- Closes the blind end of a shaft's bearing seat and keeps the ball bearing from moving outward. 400 a year.
- Datum: the housing's side face, with depths measured inward on the shaft's axis.
- Housing: a recess of 68.4 mm diameter, 4 mm deep, then a 47 mm bore. Four M3 threads in the recess's floor, on a 57 mm circle at 45° to the vertical.
- Bearing 6204: outer face at 10 mm. Its seal reaches out to 40.6 mm diameter and must not be touched. The shaft needs 0.3 mm of end float, half of it at this end.
- The 20 mm shaft turns at up to 940 rpm and ends at 6 mm. A circlip sits on it against the bearing.
- Sensor plugs lie flat on the housing's side, across this place.
- Only light axial push, from belts running slightly off line. Cardboard dust must stay out.

The housing's bore has no shoulder, so this cover is what stops the bearing. It does so with a ring-shaped spigot that ends 9.85 mm below the housing's side. The bearing's face is at 10 mm, which gives the 0.15 mm of float wanted at this end.

The spigot is 46.95 mm outside, a sliding fit that centres the cover in the bore. Inside it is 41 mm, so it meets only the bearing's outer ring and clears the seal. The same hollow gives room to the circlip and the shaft's end, which turns 2 mm from the closed disc.

The disc is 68 mm across and 4 mm thick, and fills the recess flush. Its four M3 screws are countersunk, so the sensor plugs can lie flat across it.

All faces but the screw holes are round about one axis, so it is turned. Aluminium is ample for the light push, and anodising protects it.

The model, in FreeCAD:

```python
"""Bearing cover."""

import math
import FreeCAD as App
import Part
from FreeCAD import Vector

WIDTH = 100
SIDE = WIDTH / 2
CLEAR = {3: 3.4, 4: 4.5, 5: 5.5, 6: 6.6}
SUNK_HEAD = 2.24
LEAD_IN = 0.5
BEARING_COVER_D, BEARING_COVER_THICK, BEARING_COVER_CIRCLE, END_FLOAT = 68, 4, 57, 0.3
DRIVE_BEARING = dict(bore=20, outside=47, width=14, split=28.6, seal=40.6, corner=1)
BEARING_Y = 26
BEARING_OUT_Y = BEARING_Y + DRIVE_BEARING["width"]
SPIGOT_D, SPIGOT_BORE = DRIVE_BEARING["outside"] - 0.05, DRIVE_BEARING["outside"] - 6


def bore(body, places, d, depth):
    return body.cut([Part.makeCylinder(d / 2, depth, Vector(x, y, -depth)) for x, y in places])


def countersink(body, places, m, depth):
    body = bore(body, places, CLEAR[m], depth)
    sink = (SUNK_HEAD - 1) * m / 2
    return body.cut([Part.makeCone(m / 2, SUNK_HEAD * m / 2, sink, Vector(x, y, -sink)) for x, y in places])


def turned(*outline):
    """A body of revolution about z, from (diameter, z) pairs."""
    points = [Vector(d / 2, 0, z) for d, z in outline]
    section = Part.Face(Part.makePolygon(points + points[:1]))
    return section.revolve(Vector(0, 0, 0), Vector(0, 0, 1), 360)


def on_circle(d):
    """Four places at 45 degrees on a circle."""
    return [(a * d / math.sqrt(8), b * d / math.sqrt(8)) for a in (-1, 1) for b in (-1, 1)]


hole = 0

reach = BEARING_OUT_Y + END_FLOAT / 2 - SIDE
cover = turned((hole, 0), (hole, -BEARING_COVER_THICK), (SPIGOT_BORE, -BEARING_COVER_THICK), (SPIGOT_BORE, reach), (SPIGOT_D - 2 * LEAD_IN, reach),
               (SPIGOT_D, reach + LEAD_IN), (SPIGOT_D, -BEARING_COVER_THICK), (BEARING_COVER_D, -BEARING_COVER_THICK), (BEARING_COVER_D, 0))
cover = countersink(cover, on_circle(BEARING_COVER_CIRCLE), 3, BEARING_COVER_THICK)

result = cover.removeSplitter()
Part.show(result)
```
